Inside a potted ring motor, each phase's current must get from a bus bar at the front up and back to a cable post above the core. The datum is an M6 stud that points forward out of the bar's front face. The post's foot stands 16.5 mm above the stud's axis, 48.5 mm behind that face for two phases and 58.5 mm for the third; it is 15 mm across, with a 5.7 mm peg, 3 mm long. On the way lies the steel core, whose top is 10.4 mm above the stud. Insulating ribs leave a lane 13.4 mm wide, and the wetted bore lies 10.5 mm below the stud. The link carries 245 A at peak and is cast in resin. The maker needs 360 a year and would like one shape for all phases.

An angle of copper strip, 13 × 3 mm, does the job: a leg on the stud and an arm back over the core. It is laser cut, bent once over a 3 mm inside radius, and tumbled. The 39 mm² section carries 245 A at 6.3 A/mm², and 13 mm leaves 0.2 mm of play to each rib.

The arm's underside lies 13.5 mm above the stud, so 3.1 mm of resin separate it from the core. The leg ends 6 mm below the stud's axis, which keeps 4.5 mm to the wetted bore.

The arm has two 6 mm holes, 50 and 60 mm from the middle of the leg, so one piece serves all three phases. For the far post, the current passes the near hole through 21 mm², at 11.7 A/mm² over a few millimetres. The post's peg gets 0.15 mm all round for solder. The leg's 6.6 mm hole gives the stud some play.

The model, in FreeCAD:

```python
"""Terminal link. The origin lies on the motor's axis, 200.5 mm below the stud's, midway through the leg's thickness; +Y points up and +Z forward."""

import math
import FreeCAD as App
import Part
from FreeCAD import Vector

CLEARANCE = {4: 4.5, 5: 5.5, 6: 6.6, 8: 9.0}
STUD_D = 6
STUD_Y = 200.5
LINK_W = 13
LINK_T = 3
LINK_BEND_R = 3
LINK_FOOT = 194.5
LINK_H = 214
LINK_NEAR, LINK_FAR = 50, 60  # from the leg to the two holes for a post
POST_D = 15
PEG_HOLE = 6


def make_terminal_link():
    """The leg hangs at z = 0 on its stud; the arm reaches back over the core."""
    t, r, end = LINK_T, LINK_BEND_R, -LINK_FAR - POST_D / 2
    x = -LINK_W / 2
    bend_y, bend_z = LINK_H - r, -t / 2 - r  # the common centre of both bends
    c = math.sqrt(0.5)

    inner = Part.Arc(
        Vector(x, bend_y, -t / 2),
        Vector(x, bend_y + r * c, bend_z + r * c),
        Vector(x, LINK_H, bend_z),
    ).toShape()
    arm = Part.makePolygon([
        Vector(x, LINK_H, bend_z),
        Vector(x, LINK_H, end),
        Vector(x, LINK_H + t, end),
        Vector(x, LINK_H + t, bend_z),
    ])
    outer = Part.Arc(
        Vector(x, LINK_H + t, bend_z),
        Vector(x, bend_y + (r + t) * c, bend_z + (r + t) * c),
        Vector(x, bend_y, t / 2),
    ).toShape()
    leg = Part.makePolygon([
        Vector(x, bend_y, t / 2),
        Vector(x, LINK_FOOT, t / 2),
        Vector(x, LINK_FOOT, -t / 2),
        Vector(x, bend_y, -t / 2),
    ])
    side = Part.Wire([inner] + arm.Edges + [outer] + leg.Edges)
    link = Part.Face(side).extrude(Vector(LINK_W, 0, 0))

    holes = [
        Part.makeCylinder(PEG_HOLE / 2, 4 * t, Vector(0, LINK_H - 2 * t, -reach), Vector(0, 1, 0))
        for reach in (LINK_NEAR, LINK_FAR)
    ]
    holes.append(Part.makeCylinder(CLEARANCE[STUD_D] / 2, 4 * t, Vector(0, STUD_Y, -2 * t)))
    return link.cut(holes)


result = make_terminal_link()
Part.show(result)
```
